- Holds parts apart on an upright steering spindle of 20 diameter.
- Two identical gaps of 15: one between the steering arm's hub and the lower bearing, one between the lower and the upper bearing.
- Bearings: 6004, whose inner rings are 27 across at the face. Only these rings may be touched.
- Around the upper gap the housing is bored to 37. This leaves a land, also 15 long, against whose ends the two bearings' outer rings seat.
- A nut at the spindle's end clamps the whole stack with about 16 kN.
- The spacers turn with the spindle.
- Number needed: 200 a year.

This is a compression ring, so its end faces decide it. The outside is 26, just inside the 27 of the bearing's inner ring; it therefore can't rub on the seal or the outer ring, and it clears the housing by 5.5 all round.

The bore is 20.5. The spindle centres the bearings, and the spacer only has to slide on.

With 0.5 chamfers, the faces bear between 21.5 and 25, which is 128 mm². The clamp of 16 kN gives 125 MPa, so plain S355 is ample.

It is turned from bar, parted off and faced to 15. Facing matters, since ends out of parallel would bend the spindle when the nut is tightened. The length matters as much: if the upper spacer is shorter than the housing's land, the nut draws the inner rings together and its pull goes through the balls, and a 6004 bears only about 5 kN at rest, not 16. So a bare 15 won't do: the spacer must measure 15.00 to 15.03 after plating, and the land 14.97 to 15.00. Zinc plating keeps rust off.

The part in CadQuery (millimetres):

```python
"""Steering spacer."""

import cadquery as cq

LEAD_IN = 0.5
STEERING_BEARING = (20, 42, 12, 27)
STEER_SPACER_L = 15

result = (
    cq.Workplane("XY")
    .circle(26 / 2)
    .circle((STEERING_BEARING[0] + 0.5) / 2)
    .extrude(STEER_SPACER_L)
    .edges("%CIRCLE")
    .chamfer(LEAD_IN)
)
```
